At the front of an indoor transport robot, one part must join two casters, a bumper's rail and a small laser to the frame. With x forward from the drive axle, y from the centreline and z up from the ground, the frame's two walls end at z 110, y ±85 to ±95, x 188 to 250, threaded M5 at x 202 and 224. The casters seat at z 100 with M12 stems, 26 mm long, at x 231, y ±120; each pushes up with 600 N, and its contact point swings 25 mm round the stem. On top go the rail (x 158 to 262, y 0, M6 at x 180 and 240) and two M5 posts at x 270, y ±77. Below hang the laser (M4 at x 272, y ±18, lead at x 212, y 38) and its guard (M4 at x 249 and 262, y ±47). Motors behind reach x 149. Yearly need: 800.

Between the casters' seats and the walls there are exactly 10 mm, so a flat plate fills the gap and no bends are needed. That thickness suits the stems too: 26 mm less the plate leaves 16 mm for a lock nut of about 14.4.

The worst moment comes when a caster's wheel swings outward. Its contact is then 50 mm beyond the wall, and 600 N × 50 mm = 30 N m. Over the roughly 90 mm of plate at the wall's edge that is about 20 MPa, which 6061-T6 carries easily at a third of steel's weight.

The rail starts 34 mm behind the plate's main edge, so a narrow tongue runs back under it to x 154 and stops 5 mm short of the motors. The front corners are cut away, since nothing sits there. The guard's M4 holes are tapped in the plate; all the other screws pass through. It is laser-cut, then drilled, countersunk and tapped.

CAD program (FreeCAD, mm):

```python
"""Caster shelf. Carries the front casters, the low laser and the bumper's rail."""

import FreeCAD as App
import Part
from FreeCAD import Vector

PLATE = 10
BAY_Y = 85
WALL_MID = BAY_Y + PLATE / 2
NOSE_LO = 110
SHELF, SHELF_TONGUE = (192, 300, 146), (154, 16)  # x0, x1, half width; where the tongue under the bumper's rail ends
RAIL_PITCH = 60
POST_AT = (270, 77)
LOW_LASER_X = 272
LOW_LASER_LEAD = (212, 38)
GUARD_X = (243, 268, 277)
GUARD_FLANGE = 54
BUMPER_RAIL_X = 210
CASTER_H = 100
FRONT_CASTER = (231, 120)
CLEARANCE = {2.9: 3.4, 3: 3.4, 4: 4.5, 5: 5.5, 6: 6.6, 8: 9}
SIDES = (1, -1)  # left, right


def both(points):
    """Places on the left, then their mirror images."""
    return [(x, s * y) for s in SIDES for x, y in points]


CASTERS = both([FRONT_CASTER])
BUMPER_RAIL_SCREWS = [(BUMPER_RAIL_X + a * RAIL_PITCH / 2, 0) for a in SIDES]
SHELF_SCREWS = both([(x, WALL_MID) for x in (202, 224)])
LOW_LASER_SCREWS = both([(LOW_LASER_X, 18)])
GUARD_SCREWS = both([(x, GUARD_FLANGE - 7) for x in (GUARD_X[0] + 6, GUARD_X[1] - 6)])
POST_SCREWS = both([POST_AT])


def bore(places, d):
    """Round holes through the plate."""
    return [Part.makeCylinder(d / 2, PLATE + 1, Vector(x, y, CASTER_H - 0.5)) for x, y in places]


def countersink(places, size):
    """Clearance holes with room for ISO10642 heads in the underside."""
    head = 1.12 * size
    cones = [Part.makeCone(head + 0.5, 0.5, head, Vector(x, y, CASTER_H - 0.5)) for x, y in places]
    return bore(places, CLEARANCE[size]) + cones


def mirrored(points):
    """An outline from its half on the +y side."""
    return [*points, *[(x, -y) for x, y in points[::-1]]]


x0, x1, half = SHELF
outline = mirrored([SHELF_TONGUE, (x0, 40), (x0, half), (FRONT_CASTER[0] + 30, half), (x1, 50)])
points = [Vector(x, y, CASTER_H) for x, y in outline]
shelf = Part.Face(Part.makePolygon(points + points[:1])).extrude(Vector(0, 0, PLATE))
shelf = shelf.makeFillet(10, [e for e in shelf.Edges if e.BoundBox.ZLength > PLATE / 2])

holes = bore(CASTERS, 12.5)
holes += bore([LOW_LASER_LEAD], 14)
holes += countersink(SHELF_SCREWS + POST_SCREWS, 5)
holes += countersink(BUMPER_RAIL_SCREWS, 6)
holes += bore(LOW_LASER_SCREWS, CLEARANCE[4])
holes += bore(GUARD_SCREWS, 4)

result = shelf.cut(holes)
Part.show(result)
```
